- Lines up a rotary table with the T-slots of a milling machine, lying flat or standing upright. Each position uses a pair.
- The table has a keyway 14 mm wide and 3 mm deep in its base and another in its foot. The machine's T-slots are also 14 mm wide.
- Each keyway has two M4 holes with 7 mm of thread: 140 mm apart in the base, and 9.5 and 45 mm from the base in the foot.
- In the foot, a pocket interrupts the keyway from 18 to 36 mm above the base.
- Nothing may hang more than 6 mm below the table's face.
- Bolts hold the table down. Should they slip, a cut of 30 N m loads each key in the base with 30 / 0.14 = 214 N sideways.
- Users fit and remove them; coolant and chips are present.
- 6,000 a year.

Alignment depends on the width, so that is the one ground size: 13.98 mm, for 0.02 mm of play in a 14 mm slot. The rest is milled from C45 flat bar and blackened against rust.

The key is 7 mm high. It fills the 3 mm keyway and reaches 4 mm into the machine's slot. Its length of 16 mm comes from the foot, where the lower screw hole is only 8.5 mm from the pocket. Half a key is 8 mm, so it keeps its full support.

One M4 cap screw holds it through a 4.5 mm hole. The counterbore, 8 mm wide and 4.5 mm deep, sinks the 4 mm head and leaves 2.5 mm of steel under it. An 8 mm screw then has 5.5 mm in the table's thread.

A side load of 214 N on the 14.4 x 3 mm of flank in the keyway gives 5 MPa, so the key needs no hardening. The four upright corners are chamfered by 0.8 mm.

The model, in build123d:

```python
"""Locating key."""

from build123d import *

CLEAR = {4: 4.5, 5: 5.5, 6: 6.6, 8: 8.5}
LOCATING = 0.02
KEYWAY_W = 14
TENON_L = 16
TENON_H = 7
TENON_EDGE = 0.8
TENON_CBORE_D = 8
TENON_CBORE_DEEP = 4.5
UP = (Align.CENTER, Align.CENTER, Align.MIN)

with BuildPart() as key:
    Box(TENON_L, KEYWAY_W - LOCATING, TENON_H, align=UP)
    chamfer(key.edges().filter_by(Axis.Z), TENON_EDGE)
    with Locations((0, 0, TENON_H)):
        CounterBoreHole(CLEAR[4] / 2, TENON_CBORE_D / 2, TENON_CBORE_DEEP)

result = key.part
```
